This cover closes a spring-applied brake at the front of a small wrist motor and carries the shaft's front bearing. Distances run forward from its seat on the motor housing. The housing has an M38 x 0.75 male thread ending at 4.7 mm, then a 36.75 mm skirt to 9.9 mm. A 34.5 mm pressure plate has its front face at 9.7 mm when clamped and must stop at 10.2 mm, where gas pushes it with up to 422 N. Six springs, 5.6 mm outside, press on it and must be 9 mm long when clamped. The 21 x 5 mm bearing ends flush at 20 mm, carries 250 N sideways and is kept in by a 35 mm plate with three M2 screws on a 14.4 mm radius. From 13.5 mm on, the cover passes through a 38 mm hole. Twenty a year.

The bearing must run true to the motor, and a thread alone doesn't centre well. The cover therefore pilots on the skirt with a 36.8 mm bore, and the thread only pulls it home and loads the springs. I turn it from 6061 bar and anodise it.

An inner face at 10.2 mm stops the plate. Six flat-bottomed pockets, 5.8 mm across and 8.5 mm deep, set the springs to 9 mm and leave a 1.3 mm floor. They lie on a 14.4 mm radius, which leaves about 1 mm of metal to the bearing's seat and 1.6 mm to the outside. The three tapped M2 holes share that circle, midway between pockets.

The outside falls in a dome from 43 mm to a 37.9 mm nose that passes the 38 mm hole. One 2.5 mm side hole takes a hook spanner. It breaks into a spring pocket, so it vents the brake as well.

The part in CadQuery (millimetres):

```python
"""Front cover. It screws onto the housing, piloted on its skirt, and so loads the brake springs."""

import math
import cadquery as cq

EDGE = 0.3  # lead-in on turned edges
PITCH = {2: 0.4, 2.5: 0.45, 3: 0.5}
BEARING_D, BEARING_W = 21, 5  # 6801
BEARING_SEAT = BEARING_D - 0.01
HOUSING_D = 43
FRONT_X = 186
SPIGOT_D = 38
SPIGOT_PITCH = 0.75
SPIGOT_L = 4.7
SKIRT_D = 36.8
FRONT_L, DOME_L, NOSE_D = 20, 13, 38
RETAINER_ANGLES = (30, 150, 270)
POST_X = 188.2
DISCS = 3
DISC_T = 1
PLATE_T = 1
PRESSURE_T = 1.5
BRAKE_LIFT = 0.5
BRAKE_SPRING, BRAKE_SPRINGS, SPRING_R = (0.9, 5.6, 6, 12.8, 9), 6, 14.4  # wire, outside, coils, free, fitted
PRESSURE_X = POST_X + DISCS * (PLATE_T + DISC_T)


def around(r, angle, z=0):
    return (r * math.sin(math.radians(angle)), r * math.cos(math.radians(angle)), z)


def eased(section, edge=EDGE):
    """The section, drawn anticlockwise, with a chamfer on each square outside corner that isn't marked "sharp"."""
    corners, out = [cq.Vector(p[0] / 2, p[1], 0) for p in section], []
    for k, here in enumerate(corners):
        back, on = corners[k - 1] - here, corners[(k + 1) % len(corners)] - here
        square = here.x > 0 and len(section[k]) == 2 and on.normalized().cross(back.normalized()).z > 0.99
        size = min(edge, 0.4 * back.Length, 0.4 * on.Length)
        out += [here + back.normalized() * size, here + on.normalized() * size] if square else [here]
    return [(round(2 * p.x, 3), round(p.y, 3)) for p in out]


def turned(section):
    """The solid of revolution about Z with this section of (diameter, z)."""
    return cq.Workplane("XZ").polyline([(d / 2, z) for d, z in section]).close().revolve(360, (0, 0, 0), (0, 1, 0))


def drilled(d, depth):
    """The metal that a drill takes away, up Z from the origin."""
    return turned([(0, 0), (d, 0), (d, depth), (0, depth + 0.3 * d)])


def tapped(size, length):
    d, depth = round(size - PITCH[size], 2), length + 2 * PITCH[size]
    return turned([(0, 0), (size, 0), (size, length), (d, length), (d, depth), (0, depth + 0.3 * d)])


BRAKE_ROOM = PRESSURE_X + PRESSURE_T + BRAKE_LIFT - FRONT_X
DOME = [(HOUSING_D, 1.5), (41.9, 7), (NOSE_D + 0.6, DOME_L)]
FRONT_THREAD, SPIGOT_CORE = SPIGOT_L + 1.1, SPIGOT_D - SPIGOT_PITCH
FRONT_COVER = eased([(SPIGOT_D, 0, "sharp"), (HOUSING_D, 0), DOME[0], DOME[2], (NOSE_D - 0.1, DOME_L), (NOSE_D - 0.1, FRONT_L), (BEARING_SEAT, FRONT_L), (BEARING_SEAT, FRONT_L - BEARING_W),
                     (18, FRONT_L - BEARING_W), (18, BRAKE_ROOM), (SKIRT_D, BRAKE_ROOM), (SKIRT_D, FRONT_THREAD + 1.8), (SPIGOT_CORE, FRONT_THREAD + 1.3), (SPIGOT_CORE, FRONT_THREAD, "sharp"), (SPIGOT_D, FRONT_THREAD)])
SPRING_ANGLES = [360 * k / BRAKE_SPRINGS for k in range(BRAKE_SPRINGS)]

# the crown of the dome
start, middle, end = [(d / 2, z) for d, z in DOME]
crown = cq.Workplane("XZ").moveTo(*start).threePointArc(middle, end).close().revolve(360, (0, 0, 0), (0, 1, 0))
cover = turned(FRONT_COVER).union(crown)

spring_pockets = (
    cq.Workplane("XY", origin=(0, 0, BRAKE_ROOM))
    .pushPoints([around(SPRING_R, a)[:2] for a in SPRING_ANGLES])
    .circle((BRAKE_SPRING[1] + 0.2) / 2)
    .extrude(BRAKE_SPRING[4] - BRAKE_LIFT)
)
cover = cover.cut(spring_pockets)

retainer_hole = tapped(2, 7.2).rotate((0, 0, 0), (1, 0, 0), 180)
for a in RETAINER_ANGLES:
    cover = cover.cut(retainer_hole.translate(around(SPRING_R, a, FRONT_L)))

# for a hook spanner; it vents the brake too
spanner_hole = drilled(2.5, 3).rotate((0, 0, 0), (1, 0, 0), -90)
cover = cover.cut(spanner_hole.translate(around(NOSE_D / 2, 180, DOME_L + 2)))

result = cover
```
